A small gripper uses this piece to join a crank pin to a sliding carriage. The two pins are 37 mm apart, centre to centre, and parallel.

Both pins are the same: a brass spacer 4.5 mm in diameter and 3.5 mm long, between a flange and a washer, each at least 7 mm across. The nut clamps the spacer, and the piece must stay free to turn on it, greased. It swings 86° on the crank and 15° on the carriage, where it lies in a recess 11.2 mm wide.

At servo stall it pulls with 75 N, and it pushes when the gripper opens. The room is a classroom, and the servo nearby gets to 54 °C. The order is 100 a year, with no money for tooling.

It is a flat bar with two eyes. Printed lying flat in PETG, it carries pull and push along its layers, and at 100 a year it needs nothing but the printer and a drill.

The spacers are 3.5 mm long, so 3.2 mm of thickness leaves 0.3 mm of end play when the nuts are tight. The eyes are drilled to 4.7 mm, 0.2 mm over the spacer, because a printed hole isn't round enough for a pivot.

The recess sets the width: 10 mm leaves 0.6 mm a side. Beside an eye that leaves 5.3 × 3.2 mm of section, and 75 N gives 4.6 MPa with the edges broken, low enough that I don't thicken the ends. The edges are broken by 0.4 mm.

CAD program (FreeCAD, mm):

```python
"""Link."""

import FreeCAD as App
import Part
from FreeCAD import Vector

EDGE_BREAK = 0.4
LINK_L = 37
BAR_W = 10
LINK_T = 3.2
EYE_D = 4.7  # runs on the spacer
LINK_EYES = [(0, 0), (LINK_L, 0)]

r = BAR_W / 2
outline = Part.Wire([
    Part.LineSegment(Vector(0, -r, 0), Vector(LINK_L, -r, 0)).toShape(),
    Part.Arc(Vector(LINK_L, -r, 0), Vector(LINK_L + r, 0, 0), Vector(LINK_L, r, 0)).toShape(),
    Part.LineSegment(Vector(LINK_L, r, 0), Vector(0, r, 0)).toShape(),
    Part.Arc(Vector(0, r, 0), Vector(-r, 0, 0), Vector(0, -r, 0)).toShape(),
])
link = Part.Face(outline).extrude(Vector(0, 0, LINK_T))

for x, y in LINK_EYES:
    link = link.cut(Part.makeCylinder(EYE_D / 2, LINK_T + 2, Vector(x, y, -1)))

# all edges of the top and bottom faces
rims = [e for e in link.Edges if e.BoundBox.ZLength < 0.01]
link = link.makeChamfer(EDGE_BREAK, rims)

result = link
Part.show(result)
```
